Datum: a drone arm's hinge axis, x outward, z up, mm. Lower half of arm and pod; also the landing foot. 240,000 a year.

- Upper half: seam at z -0.5, 9.6 wide along the arm, pod radius 12.5 at x 75.2; 1.7 screws at x 8.5, 48, 86.4.
- Hinge tenon rests at z -3, to x 11.5.
- Motor: 8.5 x 20, upright at x 65.8, lower end z -11.5. Needs air; mustn't drop out. Its two 0.8 leads leave at the lower end and climb its hinge side.
- Motor carrier: 3.2 round feet at (77, ±6.4), z -1.7; 1.4 screws from below.
- Guard: bears at z -2.7, screws at (70.6, ±6.9), 12.6 hole round the motor's housing.
- Lamp lens: 20 x 3.6, from x 21; tabs rest at z -1.5.
- Folded stop: 90 N on a face at x 8.5, z -7.3.
- Landing: 10 N at x 65.8.

The motor hangs below the arm, so its housing becomes the foot: a cup 12.5 mm across with a 1 mm wall, its floor at z -14.5. Four ribs inside reach under the motor, 0.1 mm below it, and stop it if the carrier's grip slips. Three slots of 1.4 mm let it breathe.

I mould it in ABS, parted at the seam, with all screws entering from below.

The lamp's window takes the middle of the arm's underside away. Two 1 mm spars run beside it from the tenon into the pod and put the stiffness back.

At the root, the screw's boss is carried down to z -7.3 at 5.3 mm across. Its end is the folded stop, so no extra feature is needed. Collars on the pod's floor locate the carrier's feet, since its screws have clearance. Two bosses inside take the guard's screws.

The part in build123d (millimetres):

```python
"""Arm bottom. Here x runs outward from the drone's centre and z up from the floor; the hinge axis, the brief's datum, lies at x 45, z 14.5."""

import functools
import math
from build123d import *

ROTOR_SPACING = 170
ROTOR_X = ROTOR_SPACING / math.sqrt(2)
DRAFT = math.tan(math.radians(0.7))
SCREW, PILOT, CLEAR, WELL = 1.7, 1.3, 1.9, 3.6
SMALL_CLEAR = 1.6
WELL_BOSS = 5.4
COVER = 0.95
PIN_Z = 14.5
YOKE_FACE = 47.5
TENON_END, TENON_HALF, TENON_HIGH = 56.5, 4.2, 6
SKIN, SEAM, POD_FLOOR = 1, 14, 11.8
ARM_ROWS = [  # x, half width at the seam, half width of the spine, top, bottom
    (YOKE_FACE - 7, 6, 5.8, 24.4, 8.5), (50.5, 6, 5.8, 24.5, 8.5), (56, 5.95, 5.7, 24.4, 9.4), (58.5, 5.4, 4.8, 22.8, 11),
    (61, 4.85, 3.7, 21.2, 11.9), (65, 4.8, 3.5, 21, 12), (90, 4.8, 3.5, 21, 12), (106, 5.1, 3.9, 23.5, 12)]
POD_ROWS = [  # z, radius, x of the tail, half width of the tail
    (13, 12.55, 96.2, 4.2), (17, 12.35, 97, 4.15), (21, 11.8, 98.4, 4.1), (25.5, 10.6, 100.6, 4), (32, 7.9, 105, 3.7)]
CHIN_X = 130.4
CHIN_R = 4.4
CHIN_HALF = 6.2
CHIN_BOTTOM = 8.8
CUP_D = 12.5
CUP_VENTS, MOTOR_RIBS = (0, 90, 270), (45, 135, 225, 315)  # angles round the motor
ROOT_SCREW_X, NECK_SCREW_X, CHIN_SCREW_X = 53.5, 93, 131.4
ROOT_SCREW_SEAT, ARM_SCREW_SEAT = 10.2, 12.6
HEEL_Z = 7.2  # folded, the root screw's boss stands with this end against the drone's body
GUARD_SCREWS, GUARD_BOSS_TOP = [(115.6, -6.9), (115.6, 6.9)], 15.3
CARRIER_SCREWS = [(122, -6.4), (122, 6.4)]
CARRIER_BOSS = 3.2
LENS_FROM, LENS_TO, LENS_HALF = 66, 86, 1.8
SPAR_FROM, SPAR_WEB, SPAR_TO = TENON_END + 0.3, 60, 103  # stiffeners beside its window, from the tenon into the pod; a web joins them to the wall
SPAR_IN, SPAR_OUT, SPAR_TOP = 2.4, 3.4, SEAM + 0.9
MODULE = 0.3
PINION_TEETH = 9
WHEEL_TEETH = 54
MOTOR_X = ROTOR_X - MODULE * (PINION_TEETH + WHEEL_TEETH) / 2
MOTOR_D = 8.5
MOTOR_LENGTH = 20
MOTOR_Z = 23


def both_sides(points):
    """A closed outline from its half at +x."""
    return [*points, *[(-x, y) for x, y in reversed(points)]]


def ring(points, z, radius=0):
    """A closed outline at height z, its corners rounded."""
    face = Face(Wire.make_polygon([(x, y, z) for x, y in points]))
    return (face.fillet_2d(radius, face.vertices()) if radius else face).outer_wire()


def box_ring(x0, x1, y0, y1, z, radius=0):
    return ring([(x0, y0), (x1, y0), (x1, y1), (x0, y1)], z, radius)


def ruled(*wires):
    return Solid.make_loft(list(wires), ruled=True)


def slab(x0, x1, y0, y1, z0, z1):
    return Solid.make_box(x1 - x0, y1 - y0, z1 - z0, Plane((x0, y0, z0)))


def rib(x0, x1, y0, y1, end, root, radius=0):
    """A drafted block that has these sizes at its free end and grows toward its root."""
    g = abs(root - end) * DRAFT
    return ruled(box_ring(x0, x1, y0, y1, end, radius), box_ring(x0 - g, x1 + g, y0 - g, y1 + g, root, radius and radius + g))


def post(x, y, d, end, root):
    """A drafted boss or core pin, d across at its free end."""
    high = abs(root - end)
    return Solid.make_cone(d / 2, d / 2 + high * DRAFT, high, Plane((x, y, end), z_dir=(0, 0, root - end)))


def pin(x, y, d, z0, z1):
    return Solid.make_cylinder(d / 2, abs(z1 - z0), Plane((x, y, min(z0, z1))))


def turned(points, x=0, y=0):
    """A body of revolution about an upright axis, from (radius, z) points."""
    return Pos(x, y) * Solid.revolve(Face(Wire.make_polygon([(r, 0, z) for r, z in points])), 360, Axis.Z)


def pilot(x, y, d, mouth, floor):
    """A blind hole for a tapping screw or a pressed part, with its lead-in."""
    way = math.copysign(1, floor - mouth)
    return turned([(0, mouth - way), (d / 2 + 0.3, mouth - way), (d / 2 + 0.3, mouth), (d / 2, mouth + 0.3 * way), (d / 2, floor), (0, floor)], x, y)


def locating_tab(x, y, turn, floor, seam):
    """A rib on a wall whose inside passes through x, y. It rises past the seam with a lead-in, and centres the other half."""
    low = rib(-1.2, 0.3, -0.5, 0.5, seam, floor - 0.2)
    high = ruled(box_ring(-1.2, -0.15, -0.5, 0.5, seam), box_ring(-1.19, -0.17, -0.49, 0.49, seam + 0.5), box_ring(-1.18, -0.4, -0.48, 0.48, seam + 1))
    return Pos(x, y) * Rot(0, 0, turn) * low.fuse(high)


def screw_well(x, y, below, seat, top):
    """The recess for a screw's head, entered from below, and its clearance hole."""
    return turned([(0, below), (WELL / 2 + (seat - below) * DRAFT, below), (WELL / 2, seat), (CLEAR / 2, seat), (CLEAR / 2, top), (0, top)], x, y)


def even(rows, count):
    """Rows at even steps on curves through the given ones that never overshoot them."""
    steps = [math.hypot(b[0] - a[0], max(abs(v - u) for u, v in zip(a[1:], b[1:]))) for a, b in zip(rows, rows[1:])]
    rates = [[(v - u) / h for u, v in zip(a, b)] for a, b, h in zip(rows, rows[1:], steps)]
    slopes = [rates[0], *([2 * p * q / (p + q) if p * q > 0 else 0 for p, q in zip(a, b)] for a, b in zip(rates, rates[1:])), rates[-1]]
    out = []
    for i in range(count):
        s, k = i * sum(steps) / (count - 1), 0
        while k < len(steps) - 1 and s > steps[k]:
            s, k = s - steps[k], k + 1
        t, h = s / steps[k], steps[k]
        out.append([(1 + 2 * t) * (1 - t) ** 2 * a + t * (1 - t) ** 2 * h * p + t * t * (3 - 2 * t) * b + t * t * (t - 1) * h * q
                    for a, b, p, q in zip(rows[k], rows[k + 1], slopes[k], slopes[k + 1])])
    return out


def arch(poles):
    """A smooth section guided by its poles and closed by a straight line."""
    curve = Edge.make_bspline(poles, [0] * 3 + list(range(len(poles) - 2)) + [len(poles) - 3] * 3, 3)
    return Wire([curve, Edge.make_line(poles[-1], poles[0])])


@functools.cache
def arm_tube(side, wall=0):
    """The arm above (1) or below (-1) its seam, or the room that far inside it; it runs on a little past the seam."""
    rows, sections = even(ARM_ROWS, 29), []
    for k, (x, half, spine, top, bottom) in enumerate(rows):
        a, b = rows[max(k - 1, 0)], rows[min(k + 1, len(rows) - 1)]
        thick = wall * math.hypot(1, (b[3 if side > 0 else 4] - a[3 if side > 0 else 4]) / (b[0] - a[0]))
        half, spine, past = half - wall, spine - wall, 0.5 + 0.6 * wall
        if side > 0:
            high, ledge = top - SEAM - thick, 2.1 - 0.8 * wall
            poles = [(half + 0.02, -past), (half - 0.02, 0.4 * ledge), (half - 0.07, 0.85 * ledge), (0.5 * (half + spine), ledge), (spine + 0.08, 1.1 * ledge), (spine + 0.04, 0.42 * high), (spine - 0.02, 0.62 * high), (spine - 0.12, 0.87 * high), (0.55 * spine, high)]
        else:
            deep = SEAM - bottom - thick
            poles = [(half + 0.03, past), (half - 0.03, -0.45 * deep), (half - 0.4 - 0.1 * deep, -deep), (0.5 * half, -deep)]
        sections.append(arch([(x, y, SEAM + z) for y, z in both_sides(poles)]))
    return Solid.make_loft(sections)


def pod_ring(z, radius, tail, half, inset=0):
    """A drop shape: round about the rotor, drawn out over the motor to a blunt tail."""
    r, centre, corner = 2, Vector(ROTOR_X, 0, z), Vector(tail + 2, half - 2, z)
    way = corner - centre
    turn = math.atan2(way.Y, way.X) - math.acos((radius - r) / way.length)
    on = lambda c, size, a, s: (c.X + (size - inset) * math.cos(a), s * (c.Y + (size - inset) * math.sin(a)), z)
    bend = lambda s: [on(corner, r, a, s) for a in (turn, (turn + math.pi) / 2, math.pi)]
    return Wire([Edge.make_three_point_arc(on(centre, radius, turn, -1), on(centre, radius, 0, 1), on(centre, radius, turn, 1)),
                 Edge.make_line(on(centre, radius, turn, 1), bend(1)[0]), Edge.make_three_point_arc(*bend(1)), Edge.make_line(bend(1)[2], bend(-1)[2]),
                 Edge.make_three_point_arc(*bend(-1)[::-1]), Edge.make_line(bend(-1)[0], on(centre, radius, turn, -1))])


def chin(end):
    """The oval lobe for the pod's outer screw."""
    rows = [(SEAM + (end - SEAM) * rise, size) for rise, size in ((-0.06, 1), (0.25, 0.96), (0.52, 0.86), (0.76, 0.69), (0.93, 0.46), (1, 0.2))]
    return Solid.make_loft([Wire([Edge.make_ellipse(CHIN_HALF * size, CHIN_R * size, Plane((CHIN_X, 0, z), x_dir=(0, 1, 0), z_dir=(0, 0, 1)))]) for z, size in rows])


@functools.cache
def dish(wall=0):
    """The pod's underside and the motor cup, or the room that far inside them."""
    _, radius, tail, half = POD_ROWS[0]
    levels = ((POD_FLOOR + wall, 1.1 + 0.35 * wall), (SEAM - 0.7 + 0.3 * wall, 0.07 + 0.93 * wall), (SEAM + 0.8 + wall, 0.9 * wall))
    plate = ruled(*[pod_ring(z, radius, tail, half, inset) for z, inset in levels])
    r = CUP_D / 2 - wall
    cup = turned([(0, wall), (r - 1.1 + 0.6 * wall, wall), (r - 0.2, 1 + 0.4 * wall), (r, POD_FLOOR + 1.5), (0, POD_FLOOR + 1.5)], MOTOR_X)
    return plate.fuse(cup)


def arm_openings():
    """The lamp window and the cup's vents, which the cavity's steel forms."""
    vents = [Pos(MOTOR_X, 0) * Rot(0, 0, a) * rib(2.6, 7, -0.7, 0.7, 3.4, -1) for a in CUP_VENTS]
    return [rib(LENS_FROM - 0.1, LENS_TO + 0.1, -LENS_HALF - 0.1, LENS_HALF + 0.1, SEAM - 0.7, 11), *vents]


def arm_screw_wells():
    return [screw_well(ROOT_SCREW_X, 0, 6, ROOT_SCREW_SEAT, PIN_Z - TENON_HIGH / 2), *[screw_well(x, 0, 8, ARM_SCREW_SEAT, SEAM) for x in (NECK_SCREW_X, CHIN_SCREW_X)]]


tenon_bottom, floor = PIN_Z - TENON_HIGH / 2, POD_FLOOR + SKIN
end_wall = slab(40, YOKE_FACE + SKIN, -8, 8, 5, 18).cut(rib(39, 50, -TENON_HALF - 0.1, TENON_HALF + 0.1, tenon_bottom, 19))
grips = [Pos(MOTOR_X, 0) * Rot(0, 0, a) * rib(x, 7, -0.45, 0.45, top, 0) for a in MOTOR_RIBS for x, top in ((MOTOR_D / 2 + 0.15, 11.5), (3, MOTOR_Z - MOTOR_LENGTH - 0.1))]  # the motor can't drop past these
bosses = [post(ROOT_SCREW_X, 0, WELL_BOSS, tenon_bottom, 6), post(NECK_SCREW_X, 0, WELL_BOSS, SEAM + 3, 10), post(CHIN_SCREW_X, 0, WELL_BOSS, SEAM + 3, 10)]
spars = lambda start, out, top, root: [rib(start, SPAR_TO, *sorted((s * SPAR_IN, s * out)), top, root) for s in (-1, 1)]
with BuildPart() as bottom:
    add([arm_tube(-1), dish(), chin(CHIN_BOTTOM), post(ROOT_SCREW_X, 0, WELL_BOSS - 0.1, HEEL_Z, 11), post(NECK_SCREW_X, 0, WELL_BOSS, 9.6, 12.8)])
    add(arm_tube(-1, SKIN).fuse(dish(SKIN)).cut(end_wall, *grips, *bosses, *spars(SPAR_FROM, SPAR_OUT, SPAR_TOP, 8)), mode=Mode.SUBTRACT)
    add(slab(YOKE_FACE, 140, -20, 20, -1, SEAM), mode=Mode.INTERSECT)
    r = CARRIER_BOSS / 2 + 0.05
    add([turned([(r, floor - 0.2), (r + 0.9, floor - 0.2), (r + 0.85, floor + 0.9), (r + 0.3, floor + 0.9), (r, floor + 0.6)], x, y) for x, y in CARRIER_SCREWS])  # these locate the carrier
    add([post(x, y, 2 * SCREW, GUARD_BOSS_TOP, floor - 0.2) for x, y in GUARD_SCREWS])
    add([locating_tab(ROTOR_X, s * (POD_ROWS[0][1] - COVER - 0.05), 90 * s, floor, SEAM) for s in (-1, 1)])
    add([*spars(SPAR_FROM, SPAR_OUT, SPAR_TOP, floor), *spars(SPAR_WEB, 4, SEAM, floor)])
    add(arm_screw_wells(), mode=Mode.SUBTRACT)
    add([*arm_openings(), *[pin(x, y, SMALL_CLEAR, 11, SEAM) for x, y in CARRIER_SCREWS], *[pilot(x, y, PILOT, POD_FLOOR, GUARD_BOSS_TOP) for x, y in GUARD_SCREWS]], mode=Mode.SUBTRACT)

result = bottom.part
```
